- Needed: a cover for the open end of a gearhead, where a hollow Ø40 shaft turns at 45 rpm. Fingers must not reach the shaft, and dust should stay off its seal.
- It sits in a round recess in the aluminium case, Ø62 and 7 mm deep from the case's face.
- At the recess floor the wall has a groove, Ø63 and 1.85 mm wide. The floor itself is flat from Ø57 outward.
- The shaft's end stands 1 mm above that floor.
- It is pushed in by hand once the seal is fitted, and must stay put under machine vibration.
- Indoors, with traces of grease.
- 600 a year.

This cap must close a Ø62 recess, go in by hand and hold without screws. I mould it in PP, which bends enough for a snap fit and is not harmed by grease.

Six sprung tongues, 6 mm wide at the root, carry beads that stand 0.3 mm proud of the recess wall and open out in its groove. Each tongue bends over 3.95 mm from a root 0.86 mm thick, so the strain is 1.5 × 0.86 × 0.3 / 3.95² = 2.5 %, which PP takes. A closed ring would have to shrink all round instead, and would be far stiffer.

The tongues' tips stand on the recess floor, so a push cannot drive the cap onto the shaft. Its underside stays 6 mm from the shaft's end.

The gaps between the tongues stop 1.5 mm below the rim, which leaves the outside closed. The tongues' edges lean 5°, so the mould's halves can shut along them without a slide.

The part in CadQuery (millimetres):

```python
"""Shaft cap."""

import math

import cadquery as cq

SHAFT_CAP_D = 62
SHAFT_CAP_FLAT = 45
SHAFT_CAP_RISE = 2
SHAFT_CAP_RIM, SHAFT_CAP_DEPTH, SHAFT_CAP_TONGUES = 1.5, 7, (6, 6, 0.8)  # tongues: count, wide, thick
SHAFT_CAP_BEAD, SHAFT_CAP_GROOVE = 0.3, (63, 1.85)  # groove: diameter and width
TONGUE_LEAN = 5  # degrees of each tongue's edges, along which the mould's halves shut


def half_section(*corners):
    """Outline of a turned piece: (diameter, station)."""
    return cq.Workplane("XZ").polyline([(d / 2, z) for d, z in corners]).close()


d, (count, width, wall), back = SHAFT_CAP_D, SHAFT_CAP_TONGUES, SHAFT_CAP_GROOVE[1] - SHAFT_CAP_DEPTH
tip = width - 2 * SHAFT_CAP_DEPTH * math.tan(math.radians(TONGUE_LEAN))

tongue = (
    cq.Workplane("XY", origin=(d / 2, 0, -SHAFT_CAP_RIM))
    .rect(width, width)
    .workplane(offset=-SHAFT_CAP_DEPTH)
    .rect(tip, tip)
    .loft()
)
gaps = cq.Workplane("XY", origin=(0, 0, -SHAFT_CAP_RIM)).circle(d).extrude(-SHAFT_CAP_DEPTH)
for i in range(count):
    gaps = gaps.cut(tongue.rotate((0, 0, 0), (0, 0, 1), i * 360 / count))

cap = half_section(
    (0, SHAFT_CAP_RISE), (SHAFT_CAP_FLAT, SHAFT_CAP_RISE), (d - 0.1, 0), (d, back), (d + 2 * SHAFT_CAP_BEAD, back - SHAFT_CAP_BEAD),
    (d - 0.3, -SHAFT_CAP_DEPTH), (d - 2 * wall, -SHAFT_CAP_DEPTH), (d - 2 * wall - 0.2, -SHAFT_CAP_RIM), (SHAFT_CAP_FLAT, 0), (0, 0),
).revolve(360, (0, 0, 0), (0, 1, 0))

result = cap.cut(gaps)
```
